Each histology station has two heated wells, and in each stands a tray that holds 120 loose tissue cassettes of 40 x 28 x 6 mm, or as much volume of steel moulds, in molten paraffin at up to 99 °C. The well is 165 x 239 inside with lower edges of 5 radius, is heated from below, and leaves 61 between its floor and a flat lid. The tray, of which 600 a year are needed as floor and long walls with separate ends to be welded in, is lifted straight out by hand without tools, at worst brim-full of wax at 0.8 kg/L, and is wiped with ethanol and wax remover.

The tray should fill the well, pass heat from its floor and offer a grip where there is no room beside it. It is 1.5 mm 5052 aluminium, which conducts well and is light to lift. It is laser cut, folded to a trough and left bare once the ends are welded in.

Outside it measures 161 x 234 and 58 high, so it has 2 to 2.5 of play at the sides and 3 under the lid. Inside, 152 x 231 x 53.5 = 1.88 L. The cassettes take 0.81 L, a loose filling of 43 %.

The top edge of each long wall is turned in by 15 as a grip. An outward lip would not fit in the play. The grips leave 201 between them, ample for a cassette.

The tray can't be lifted with bare hands. Brim-full, the wax stands 1.5 under the grips, so the fingers dip into it, and wax and metal are at up to 99 °C. Lower ends would keep the fingers out of the wax, but not off the hot metal. Each station is therefore supplied with a pair of insulated, liquid-tight gauntlets good for 100 °C, and the tray is lifted only in these. The designer of the deck round the wells is asked for a label of 50 x 25 in front of each well, which warns of the heat and says to wear them.

Full of wax, the tray weighs about 18 N, or 9 N a grip. On 20 of width under the fingers, that gives 9 x 15 / (20 x 1.5² / 6) = 18 MPa. Steel moulds weigh more. Even if their 0.81 L were solid steel at 7.9 kg/L, with 1.07 L of wax round them, the tray would weigh about 74 N, and a grip would see 37 x 15 / (20 x 1.5² / 6) = 74 MPa. 5052-H32 yields at about 190 MPa, so the grips hold.

The part in FreeCAD (millimetres):

```python
"""Well tray."""

import FreeCAD as App
import Part
from FreeCAD import Vector

T = 1.5
PAN_R = 5
PAN_LAP = 3
PAN_ENDS = 2 * (T + PAN_LAP)
TRAY_W, TRAY_D, TRAY_H, TRAY_GRIP = 152, 231, 55, 15


def rounded_box(length, width, low, high, r_low, r_high):
    """A box centred on x and y, with its edges along x rounded."""
    box = Part.makeBox(length, width, high - low, Vector(-length / 2, -width / 2, low))
    for z, radius in ((low, r_low), (high, r_high)):
        edges = [e for e in box.Edges
                 if e.BoundBox.XLength > length / 2 and abs(e.CenterOfMass.z - z) < 1e-4]
        box = box.makeFillet(radius, edges)
    return box


length = TRAY_W + PAN_ENDS
span = TRAY_D
depth = TRAY_H
grip = TRAY_GRIP
t = T
r = PAN_R

outer = rounded_box(length, span + 2 * t, -depth - t, t, r + t, 2 * t)
inner = rounded_box(length, span, -depth, 0, r, t)

# the opening between the two grips
mouth = Part.makeBox(length, span - 2 * grip, depth / 2 + 2 * t,
                     Vector(-length / 2, grip - span / 2, -depth / 2))

result = outer.cut(inner).cut(mouth).removeSplitter()
Part.show(result)
```
